We need the piece by which a robot holds a small pneumatic gripper, 200 a year. At the rear it goes into a split clamp for 30 mm h9 that needs 70 mm of straight length. At the front it seats on a flat plate 45 mm wide. Take the centre of that seat as datum. The plate has a round recess there, 28 mm across and 1.8 mm deep, and four 5.5 mm holes on a 34 mm square for M5 screws; their heads and 9 mm washers lie on your side, outside the clamp's length. A cylinder rod ends on the same axis: its washer and screw head, 15 mm across, reach 4.5 mm behind the seat and drift 0.75 mm to each side. Expect 25 Nm of bending at the clamp's edge, in any direction. The arm's load is limited, so every gram counts.

Bending is the only real load, and a tube takes it well. I turn the piece from 6061 bar and bore it 25 mm right through. The section modulus is then about 1,360 mm³, so 25 Nm gives 18 MPa. The bore removes about 119 g and leaves 4 mm all round the drifting washer.

The outside is 29.96 mm, which lies in h9 once anodised. The flange is 8 mm thick, milled to 45 mm square with its corners on a 60 mm circle. Washers and screw heads take the next 6 mm, and 74 mm of shank follow, with a 0.8 mm chamfer at the end. A 3 mm radius joins shank and flange and stays clear of the washers. In front a spigot, 27.9 mm across and 1.5 mm long, centres the piece in the recess without touching its floor.

The part in CadQuery (millimetres):

```python
"""Shank. The flange's seating face is z = 0."""

import cadquery as cq

LEAD_IN = 0.3
CLEARANCE = {2.5: 2.9, 3: 3.4, 4: 4.5, 5: 5.5, 6: 6.6}
BODY = 45
BODY_CORNER_D = 60
BOLT_SQUARE = 34
SPIGOT_D = 27.9
SPIGOT_L = 1.5
FLANGE_T = 8
FLANGE_CHAMFER = 0.7
SHANK_D = 29.96  # 30 h9 once anodised, for a split clamp
SHANK_CLAMP_L = 74
SHANK_R = 3
SHANK_CHAMFER = 0.8
SHANK_BORE = 25
FLANGE_WASHER_T = 1
FLANGE_SCREW_D = 5
SHANK_L = FLANGE_T + FLANGE_WASHER_T + FLANGE_SCREW_D + SHANK_CLAMP_L
BOLTS = [(a * BOLT_SQUARE / 2, b * BOLT_SQUARE / 2) for a, b in ((1, 1), (-1, 1), (-1, -1), (1, -1))]

flange = (
    cq.Workplane("XY")
    .rect(BODY, BODY)
    .extrude(FLANGE_T)
    .intersect(cq.Workplane("XY").circle(BODY_CORNER_D / 2).extrude(FLANGE_T))
    .faces(">Z")
    .edges()
    .chamfer(FLANGE_CHAMFER)
)

shank = (
    flange.union(
        cq.Workplane("XY", origin=(0, 0, FLANGE_T)).circle(SHANK_D / 2).extrude(SHANK_L - FLANGE_T)
    )
    .edges(cq.selectors.NearestToPointSelector((0, 0, FLANGE_T)))
    .fillet(SHANK_R)
    .faces(">Z")
    .edges()
    .chamfer(SHANK_CHAMFER)
)

shank = (
    shank.union(cq.Workplane("XY").circle(SPIGOT_D / 2).extrude(-SPIGOT_L))
    .faces("<Z")
    .edges()
    .chamfer(LEAD_IN)
)

shank = (
    shank.faces(">Z")
    .workplane(origin=(0, 0, SHANK_L))
    .hole(SHANK_BORE)
    .faces(">Z")
    .edges(cq.selectors.RadiusNthSelector(0))
    .chamfer(LEAD_IN)
)

shank = shank.cut(
    cq.Workplane("XY").pushPoints(BOLTS).circle(CLEARANCE[5] / 2).extrude(FLANGE_T)
)

result = shank
```
